Stop is the key people reach for in a hurry, so on this blind remote it gets the largest opening: 28.5 mm across, in a face 1.6 mm thick.

Depths are from the remote's face, and the opening's centre is the datum. A switch on the centre has a 2 mm plunger that ends at 2.8 and clicks after 0.25 mm at 1.6 N. Its board lies at 4.3. A 1.4 mm peg stands 1.45 mm high on the back of the face, 15.3 mm from the centre, at 45° below and to the right. The case wall leaves a radius of 15.9 mm. The next key, 14.4 mm across behind the face, is centred 23.3 mm below.

The key must work when pressed anywhere, lie flush, and neither fall out nor spin. One per remote, 50,000 a year.

The key is a 28 mm disc, flush with the face, moulded in ABS. A flange of 30.4 mm behind the face keeps it in. It still clears the next key by 0.9 mm.

A notch in the flange takes the peg and stops rotation. The peg stands 0.6 mm deep in the flange, while the key can move aside by about 0.3 mm, so they can't part.

A 2.4 mm stem in the centre ends 0.2 mm short of the plunger, so the switch is free at rest. Pressed at its rim, the key pivots on the far side of the flange. The centre then moves half as far as the rim: 0.45 mm of stroke needs about 0.9 mm there, and 1.7 mm is free in front of the board.

The back is hollowed by 1 mm round the stem, which leaves a top 1.6 mm thick.

CAD program (build123d, mm):

```python
"""Stop key."""

from functools import cache
from math import cos, radians, sin
from build123d import *

DRAFT = 1
PLAY = 0.2
STEM_D = 2.4
REMOTE_WALL = 1.6
REMOTE_KEYS, KEY_GAP = ((96.5, 28), (73.2, 12), (57.5, 12)), 0.3  # height and diameter: stop, open, close
KEY_RIM = 1.2
KEY_FLANGE_T = 1
KEY_PEG_D = 1.4
KEY_PEG_BITE = 2 * KEY_GAP  # the peg stands deeper in the flange than the key can move aside


def level(y):
    """The plane at depth y, seen from the front: a sketch's x and y are x and z, and it extrudes toward the front."""
    return Plane.XZ.offset(-y)


def extrude_drafted(amount, angle=DRAFT, mode=Mode.ADD, corner=0):
    """Extrudes the last sketch along y and drafts its sides, so that it narrows away from the sketch; corner rounds all edges but the sketch's own."""
    solids, first = [], -1 if amount > 0 else 0
    for solid in extrude(amount=amount, mode=Mode.PRIVATE).solids():
        start = solid.faces().sort_by(Axis.Y)[first]
        sides = [face for face in solid.faces() if abs(face.normal_at().Y) < 0.5]
        solid = solid.draft(sides, Plane(start.center(), z_dir=(0, -amount, 0)), angle)
        solids.append(solid.fillet(corner, solid.edges() - solid.faces().sort_by(Axis.Y)[first].edges()) if corner else solid)
    add(solids, mode=mode)


def key_peg(d):
    """Where a peg keeps a key from turning, from the key's middle."""
    reach = d / 2 + KEY_RIM + KEY_PEG_D / 2 - KEY_PEG_BITE
    return reach * cos(radians(45)), -reach * sin(radians(45))


@cache
def remote_key(d):
    rear = REMOTE_WALL + KEY_FLANGE_T
    with BuildPart() as key:
        with BuildSketch(level(rear)):
            Circle(d / 2 + KEY_RIM)
            with Locations(key_peg(d)):
                Circle(KEY_PEG_D / 2 + PLAY, mode=Mode.SUBTRACT)
        extrude(amount=KEY_FLANGE_T)
        with BuildSketch(level(REMOTE_WALL)):
            Circle(d / 2)
        extrude_drafted(REMOTE_WALL)
        fillet(key.faces().sort_by(Axis.Y)[0].edges(), 0.2)
        with BuildSketch(level(rear)):  # cored round its stem
            Circle(d / 2 - REMOTE_WALL)
        extrude_drafted(KEY_FLANGE_T, 10, Mode.SUBTRACT)
        with BuildSketch(level(REMOTE_WALL)):
            Circle(STEM_D / 2)
        extrude_drafted(-KEY_FLANGE_T)
    return key.part


result = remote_key(REMOTE_KEYS[0][1])
```
